Four open girder ends have to be closed on each gantry, and one gantry is built a year. The girder is a welded steel box over a humid test tank. Measured from the middle of its hollow, the webs lie 65 mm to each side and the flanges 225.25 mm above and below.

The closure sits flush with the girder's end, directly above the outer edge of its support, and helps keep the box square there. It must keep splashes out of a hollow that has primer at most inside. Air must still escape when the finished weldment is heated to relieve stress.

The hollow fixes the outline, so the plate is a plain 130 × 450.5 mm rectangle that meets both webs and both flanges. Welded on all four sides, it holds the corners of the box square over the support. A loose or screwed cover would not.

I cut it by laser from 8 mm S355, the same weldable steel as the girder. The corners stay full, because any relief there would leave an opening for splashes.

One 9 mm hole in the centre is the vent. Without it, the air sealed inside would build up pressure in the furnace. It sits on a vertical face, away from the lower edge where water collects. Even there, an open 9 mm hole would let splashes in, so I close it with a ribbed rubber plug for a 9 mm hole. The plug is pressed in from outside once the girder has been stress-relieved and painted, because rubber would burn in the furnace. The plate is painted outside together with the girder.

The model, in CadQuery:

```python
"""Main girder end."""

import cadquery as cq

GROUND = 0.5
MAIN = dict(depth=500, width=150, web=10, flange=25, diaphragm=8)


def inside(b):
    """Width and height of a girder's hollow."""
    return b["width"] - 2 * b["web"], b["depth"] - 2 * b["flange"] + GROUND


length, width = inside(MAIN)
thick = MAIN["diaphragm"]

# The hole vents the girder in the furnace; a ribbed rubber plug closes it after painting
result = (
    cq.Workplane("XY")
    .box(length, width, thick, centered=(True, True, False))
    .faces(">Z")
    .workplane()
    .hole(thick + 1)
)
```
